- An encoder hangs on the tail of a motor's shaft. This part stops its body from turning, yet lets it follow the shaft
- Datum: the encoder's two mounting pads, which stand 1 mm proud of its body, with M3 threads on a 29 mm circle at 0 and 180°
- Fixed side: a flat floor 5 mm from the pads, toward the motor, with M3 threads on a 53 mm circle at 90 and 270°
- The floor lies in a round well, 63 mm across; the encoder is 36.5 mm across and its 10 mm shaft passes through the middle
- Movement along the axis: up to 0.35 mm, from bearing play and heat, with small run-out at up to 6,000 rpm
- Any twist shows up as a position error
- 10,000 a year

The arm must be stiff round the axis and soft along it. A flat ring of 0.3 mm spring steel does both. It is fixed to the encoder at two points and to the motor at two others, a quarter turn away. Between them the ring bends out of its plane, with 0.5 mm of travel each way against the 0.35 mm needed.

Two legs, 9 mm wide, rise 5 mm from the ring to the floor. A twisting load meets them across their width, where they hardly bend.

The ring is 36.5 mm outside, like the encoder, and 22 mm inside, clear of its shaft. The feet end 30 mm from the axis, inside the well. Their corners are rounded to 3 mm.

Stainless 301 strip is pierced and blanked in one die, then a multi-slide cranks the legs across the grain with a 1.2 mm inside radius, four times the thickness.

The part in CadQuery (millimetres):

```python
"""Torque arm. Origin: the face on the encoder's pads. Between these and the two cranked legs, its ring gives 0.5 mm each way along the axis."""

import cadquery as cq

FLANGE_T = 9
HOUSING_L = 195
SHIELD_AT = -FLANGE_T - HOUSING_L
WELL_FLOOR = -17
ENCODER_D = 36.5
ENCODER_AT = -226
ENCODER_CIRCLE = 29
ARM_T, ARM_BORE, ARM_W, ARM_LEG_R, ARM_BEND_R, ARM_CIRCLE, ARM_TIP_R, ARM_FOOT_R = 0.3, 22, 9, 21, 1.2, 53, 30, 3
ARM_H = SHIELD_AT + WELL_FLOOR - ENCODER_AT
CLEAR = {3: 3.4, 4: 4.5}

inner, outer = ARM_BEND_R, ARM_BEND_R + ARM_T

ring = (
    cq.Workplane("XY")
    .circle(ENCODER_D / 2)
    .extrude(ARM_T)
    .union(cq.Workplane("XY").rect(ARM_W, 2 * (ARM_LEG_R - inner)).extrude(ARM_T))
    .faces(">Z")
    .workplane(origin=(0, 0, ARM_T))
    .hole(ARM_BORE)
    .pushPoints([(ENCODER_CIRCLE / 2, 0), (-ENCODER_CIRCLE / 2, 0)])
    .hole(CLEAR[3])
)

leg = (
    cq.Workplane("YZ")
    .moveTo(ARM_LEG_R - 2, 0)
    .lineTo(ARM_LEG_R - inner, 0)
    .tangentArcPoint((ARM_LEG_R + ARM_T, outer), relative=False)
    .lineTo(ARM_LEG_R + ARM_T, ARM_H - outer)
    .tangentArcPoint((ARM_LEG_R + outer, ARM_H - ARM_T), relative=False)
    .lineTo(ARM_TIP_R, ARM_H - ARM_T)
    .lineTo(ARM_TIP_R, ARM_H)
    .lineTo(ARM_LEG_R + outer, ARM_H)
    .tangentArcPoint((ARM_LEG_R, ARM_H - outer), relative=False)
    .lineTo(ARM_LEG_R, outer)
    .tangentArcPoint((ARM_LEG_R - inner, ARM_T), relative=False)
    .lineTo(ARM_LEG_R - 2, ARM_T)
    .close()
    .extrude(ARM_W / 2, both=True)
    .faces(">Y")
    .edges("|Z")
    .fillet(ARM_FOOT_R)
    .faces(">Z")
    .workplane(origin=(0, ARM_CIRCLE / 2, ARM_H))
    .hole(CLEAR[3])
)

arm = ring.union(leg).union(leg.rotate((0, 0, 0), (0, 0, 1), 180))

result = arm
```
